Please design the rear wall of a benchtop tester's cabinet, 750 mm wide and 108.1 high. Origin: middle of the lower outside edge, x to the right seen from behind, z up.

Side walls are welded to both ends. A guard pane, 5 thick, stands on top and the deck's ledge is welded below it, both with their inner faces 15 in. The floor tray is held from below by M4 screws at x ±150, 15 in.

A loaded drawer must pass between x −180 and 160, z 10 to 74, and a cable plug beside it out to x 303, z 10 to 62. A cover closes that way with M4 screws at x −150/−10/130/270, z 88, and x −198/318, z 16/56.

Outside hangs a 0.7 kg valve block on M4 screws at x −312, z 13.1/89.1. Its tubes enter by a 32 mm grommet at x −232, z 59.1.

Indoor use; hands reach through. Ten a year.

Drawer and plug together need 483 mm of width and 64 of height, so I cut one opening of 500 x 72 with 4 mm corners, its sill 8 above the lower edge. That leaves a 28 mm band above it, which carries the upper cover screws.

The wall is 1.52 mm DC01, laser cut and bent on the brake. The top turns in by 15 mm, which gives the guard pane its seat and the ledge its weld. The bottom turns in by 25 mm to take the tray's screws. Both bends also stiffen a long wall with a large hole.

Sheet this thin holds no useful M4 thread, so every screw gets a press nut in a 5.4 mm hole. Hands pass the opening, so its edges and the outer cut edges are brushed back by 0.3 mm before powder coating. The nut holes are left sharp, because a press nut grips by that edge.

CAD program (CadQuery, mm):

```python
"""Rear panel."""

import cadquery as cq

WIDTH = 750
TOP = 125
RIM = 15
FLANGE = 25
SHEET = 1.52
BEND_R = 1.5
EDGE_BREAK = 0.3  # brushed onto the cut edges that a hand meets, before coating
FOOT_H = 15
TRAY_T = 1.9
BASE = FOOT_H + TRAY_T
SIDE = WIDTH / 2
WALL_H = TOP - BASE
FLANGE_NUT_IN = 15
CROSS_NUTS = (-150, 150)
HATCH_X, HATCH_W, HATCH_H, HATCH_LAP, SILL = -60, 500, 72, 16, 8
HATCH_Z = SILL + HATCH_H / 2
HATCH_SCREWS = [(x, (HATCH_H + HATCH_LAP) / 2) for x in (-210, -70, 70, 210)] + [(s * (HATCH_W + HATCH_LAP) / 2, z) for s in (-1, 1) for z in (-28, 12)]
VALVE_Z = 68
MANIFOLD_X = 312
MANIFOLD_SCREWS = [(-38, 0), (38, 0)]
TUBE_ENTRY, TUBE_ENTRY_D = (232, VALVE_Z + 8), 32


def break_edges(sheet):
    """Both sides of the cut edges drawn so far. Holes for clinch nuts and snap-in parts are not brushed: these grip by a sharp edge."""

    def across(edge):
        return edge.geomType() == "LINE" and abs(edge.Length() - SHEET) < 0.001

    cuts = sheet.faces().filter(lambda f: any(across(e) for e in f.Edges()))
    return cuts.edges().filter(lambda e: not across(e)).chamfer(EDGE_BREAK)


def drilled(plane, d, depth, points):
    return cq.Workplane(plane).pushPoints(points).circle(d / 2).extrude(depth)


CLINCH = {4: (5.4, 7.9, 2), 6: (8.7, 11, 4)}  # shank, body, height
brushed = True

bend = BEND_R + SHEET
panel = (
    cq.Workplane("YZ")
    .moveTo(RIM, WALL_H)
    .lineTo(bend, WALL_H)
    .tangentArcPoint((0, WALL_H - bend), relative=False)
    .lineTo(0, bend)
    .tangentArcPoint((bend, 0), relative=False)
    .lineTo(FLANGE, 0)
    .lineTo(FLANGE, SHEET)
    .lineTo(bend, SHEET)
    .tangentArcPoint((SHEET, bend), relative=False)
    .lineTo(SHEET, WALL_H - bend)
    .tangentArcPoint((bend, WALL_H - SHEET), relative=False)
    .lineTo(RIM, WALL_H - SHEET)
    .close()
    .extrude(SIDE, both=True)
)

# opening for the drawer and its plug
opening = (
    cq.Workplane("XY")
    .box(HATCH_W, SHEET, HATCH_H)
    .edges("|Y")
    .fillet(4)
    .translate((-HATCH_X, SHEET / 2, HATCH_Z))
)
panel = panel.cut(opening)
if brushed:
    panel = break_edges(panel)

wall_nuts = [(x - HATCH_X, HATCH_Z + z) for x, z in HATCH_SCREWS]
wall_nuts += [(-MANIFOLD_X, VALVE_Z + z - BASE) for z, _ in MANIFOLD_SCREWS]
panel = (
    panel.cut(drilled("XZ", CLINCH[4][0], -SHEET, wall_nuts))
    .cut(drilled("XZ", TUBE_ENTRY_D, -SHEET, [(-TUBE_ENTRY[0], TUBE_ENTRY[1] - BASE)]))
    .cut(drilled("XY", CLINCH[4][0], SHEET, [(x, FLANGE_NUT_IN) for x in CROSS_NUTS]))
)

result = panel
```
